A small indoor robot stands on four wheels, one at each corner of its welded floor frame. This member closes a corner of that frame and carries the wheel's bearing block.

- It joins the ends of two 25 mm square 6061 tubes that lie at 90° to each other. Its centreline is 246.8 mm long and meets each of theirs at 45°.
- The block sits on top and straddles the member with a slot 25.3 mm wide. It has two M6 threads, 24 mm either side of mid-length, open downward.
- Screws go in from below, through access holes in a floor plate.
- The wheel runs 42 mm outside the member's centreline and pushes up with as much as 350 N when somebody leans on the robot, so it tries to lift the block off.
- Indoor use; 60 a year.

The frame's neighbours are 25 mm square 6061 tube, so I take the same section and alloy: it welds to them and fits the block's slot. Each end is sawn at 22.5°, half of the 45° turn, so both cut faces match.

The wheel lifts the block about the sill's inner edge, 12.5 mm from the screws. The two screws therefore carry 350 × 54.5/12.5 = 1,530 N, or about 760 N each. Each head passes through an 11 mm hole in the lower wall and bears inside on the upper one, through a 6.6 mm hole. Tightening then clamps one wall to the block and can't crush the tube.

That upper wall bends under the heads, so it is 3 mm thick. At 1.5 mm its bending stress would be about four times as high. The tube is sawn, then drilled in a jig.

The part in FreeCAD (millimetres):

```python
"""Corner sill."""

import math
import FreeCAD as App
import Part
from FreeCAD import Vector

TUBE = 25
THICK_WALL = 3
BEAM_L = 784
CROSS_X = (BEAM_L + TUBE) / 2
SIDE_SILL_X = 230
CORNER_L = (CROSS_X - SIDE_SILL_X) * math.sqrt(2)
MITRE = 22.5
BLOCK_BOLTS = (-24, 24)
CLEAR = {3: 3.4, 4: 4.5, 5: 5.5, 6: 6.6}
SINK = {3: 6, 4: 7.5, 5: 9, 6: 11}
Z = Vector(0, 0, 1)


def drilled(holes):
    """The room of holes, each (mouth, way in, diameter, depth)."""
    return [Part.makeCylinder(d / 2, depth, mouth, way) for mouth, way, d, depth in holes]


IN_WALL = THICK_WALL + 1


def screw_inside(mouth, way, d, size):
    """The head passes through a tube's near wall and bears on the far one, so that the screw can't crush the tube."""
    return [(mouth, way, SINK[d], IN_WALL), (mouth + way * size, way * -1, CLEAR[d], IN_WALL)]


CORNER_SILL_HOLES = [hole for x in BLOCK_BOLTS for hole in screw_inside(Vector(x, 0, -TUBE / 2), Z, 6, TUBE)]
size = TUBE
wall = THICK_WALL
length = CORNER_L
holes = CORNER_SILL_HOLES
mitre = MITRE

half = size / 2
slant = half * math.tan(math.radians(mitre))
short_x = length / 2 - slant
long_x = length / 2 + slant
outline = Part.makePolygon([
    Vector(-short_x, -half, -half),
    Vector(short_x, -half, -half),
    Vector(long_x, half, -half),
    Vector(-long_x, half, -half),
    Vector(-short_x, -half, -half),
])
tube = Part.Face(outline).extrude(Vector(0, 0, size))

bore = size - 2 * wall
bore_l = length + 2 * size
tube = tube.cut(Part.makeBox(bore_l, bore, bore, Vector(-bore_l / 2, -bore / 2, -bore / 2)))
for room in drilled(holes):
    tube = tube.cut(room)

result = tube
Part.show(result)
```
